Inside a robot finger, one rigid link makes the fingertip fold as the knuckle bends.

- It connects two 2 mm hardened pins, 31.72 mm apart, and turns on both.
- The lower pin crosses a slot 2.0 mm wide, whose floor is 2.2 mm below the pin. The upper slot is 2.8 mm wide, but a 0.5 mm spring tab takes one side of it, from 0.83 mm off centre outward.
- A coil spring runs behind the link. With the finger closed, it comes within about 0.95 mm of the line between the pins, some 11 mm below the upper one.
- The load is compression, 200 N in a hard grip and 240 N when the drive stalls.
- Play at the pins appears magnified at the fingertip.
- The yearly need is 4,000.

A flat bar with two eyes does this job, so I cut it by laser from 1.5 mm stainless steel 304. That thickness leaves 0.25 mm each side in the narrow slot and 0.08 mm to the spring tab in the other.

The spring sets the waist: at 1.8 mm wide, its edge lies 0.9 mm from the pin line, just inside the room there. Being in compression, it must not buckle. Sideways, the weaker direction, Euler's pinned-end limit is π² × 193,000 × 0.506 / 31.72² ≈ 960 N. Over the waist's 2.7 mm² that is 355 MPa, more than the steel's yield strength of 205 MPa, so a bar this short gives way sooner. Johnson's formula allows 205 × (1 − 205 / (4 × 355)) ≈ 175 MPa, or about 470 N, twice the stall load.

The eyes are 3.8 mm across, which keeps 0.3 mm to the lower slot's floor and 0.9 mm of metal round each hole. Bearing pressure is 240 N / (2 × 1.5 mm) = 80 MPa. A laser-cut hole is too rough to run on, so both are finished in a jig to 2.02 mm, which also fixes their spacing. Radii of 2 mm blend the eyes into the waist.

CAD program (CadQuery, mm):

```python
"""Strut."""

import math
import cadquery as cq

PIN_D = 2
PLAY = 0.02
MIDDLE_JOINT = (-2.4, 32)
STRUT_ROOT, STRUT_TIP = (-3.4, -2.6), (2.7, -3.1)  # from the knuckle and from the middle joint
LINK_T = 1.5

STRUT_L = math.dist(STRUT_ROOT, (MIDDLE_JOINT[0] + STRUT_TIP[0], MIDDLE_JOINT[1] + STRUT_TIP[1]))
length = STRUT_L
thickness = LINK_T
waist = 1.8
outside, hole = 3.8, PIN_D + PLAY
eyes = [(0, 0), (0, length)]

result = (
    cq.Workplane("YZ")
    .center(0, length / 2)
    .rect(waist, length)
    .extrude(thickness / 2, both=True)
    .union(cq.Workplane("YZ").pushPoints(eyes).circle(outside / 2).extrude(thickness / 2, both=True))
    .edges("|X")
    .filter(lambda e: abs(abs(e.Center().y) - waist / 2) < 1e-4)
    .fillet(2)
    .cut(cq.Workplane("YZ").pushPoints(eyes).circle(hole / 2).extrude(thickness, both=True))
)
```
